A gripper's mechanism hangs under a wrist joint. We need the side member on its right, which ties the mechanism to the wrist and keeps fingers and sleeves out. One per gripper, 20 a year.

Datum: wrist axis y = 0; z = 0 at the wrist gear's output face. All mating faces lie in one plane, 17 mm from the axis.

- Neck block: y = ±23, z = 0 to -18, M3 threads at y = ±17, z = -9.
- Web: y = ±60, z = -60 to -68, M3 threads at y = ±40, z = -64.
- End plates: y = ±60 to ±68, z = -24 to -101.
- Between them move the heads of two jaws, which reach down to z = -98.5, screws included. Only the jaws' slim tips go lower.
- The gear's housing, 55 mm across, stands still just above z = 0 while the gripper turns.
- The gripper's lead curves past the neck, above z = -24.

If the fingers are blocked, 200 N passes up through this part and its opposite.

Every mating face lies in one plane, so the part is a flat plate: 3 mm 6061-T6, laser-cut, its countersunk holes made in a jig, then powder coated.

The outline is an inverted T. The lower field is 136 mm long and runs from z = -24 to -101, flush with the end plates and past the lowest screw heads, so nobody can reach the jaws' heads from the side. Above it only a 46 mm tongue goes on, as wide as the neck, which leaves the lead its room. The tongue stops at z = -2, below the fixed gear housing.

Strength is no issue: half of 200 N over the tongue's 46 x 3 mm section is under 1 MPa. Thickness comes from the M3 countersinks, which are 1.7 mm deep and leave 1.3 mm of straight hole. Flush heads matter, because the gripper works close to other containers. Outer corners are R3, so they do not catch.

The model, in CadQuery:

```python
"""Gripper right.

z counts up from the deck under the robot's arm: the wrist gear's output face, the brief's z = 0, lies at z = 369 here.
"""

import cadquery as cq

CLEARANCE = {2.5: 2.9, 3: 3.4, 4: 4.5, 5: 5.5, 6: 6.6, 8: 9, 10: 11}
SUNK_HEAD = 2.24  # times the thread


def both(value, middle=0):
    return (middle - value, middle + value)


def mid(span):
    return (span[0] + span[1]) / 2


GRIPPER_W, CHEEK_PLATE_T, END_PLATE_T, GRIPPER_Z, NECK_L = 34, 3, 8, (268, 345), 46
NECK_Z = (351, 369)
GRIP_RAIL_L = 120
WEB_Z = (301, 309)
SCREW_D = 3
NECK_SIDE_SCREWS = [(y, mid(NECK_Z)) for y in both(17)]
WEB_SIDE_SCREWS = [(y, mid(WEB_Z)) for y in both(40)]


def mirrored(*half):
    """The points of an outline that is symmetric about its second axis."""
    return [*half, *[(-p[0], *p[1:]) for p in reversed(half)]]


end = GRIP_RAIL_L / 2 + END_PLATE_T
side = (
    cq.Workplane("YZ", origin=(GRIPPER_W / 2, 0, 0))
    .polyline(mirrored((end, GRIPPER_Z[0]), (end, GRIPPER_Z[1]), (NECK_L / 2, GRIPPER_Z[1]), (NECK_L / 2, NECK_Z[1] - 2)))
    .close()
    .extrude(CHEEK_PLATE_T)
)

# The outer corners, then the two at the foot of the neck
side = side.edges("|X and (<Y or >Y or >Z)").fillet(3)
neck_foot = cq.selectors.BoxSelector(
    (0, -NECK_L / 2 - 1, GRIPPER_Z[1] - 1),
    (GRIPPER_W, NECK_L / 2 + 1, GRIPPER_Z[1] + 1),
)
side = side.edges("|X").edges(neck_foot).fillet(2)

# 90 degree countersinks in the outer face
side = (
    side.copyWorkplane(cq.Workplane("YZ", origin=(GRIPPER_W / 2 + CHEEK_PLATE_T, 0, 0)))
    .pushPoints(NECK_SIDE_SCREWS + WEB_SIDE_SCREWS)
    .cskHole(CLEARANCE[SCREW_D], SUNK_HEAD * SCREW_D, 90)
)

result = side
```
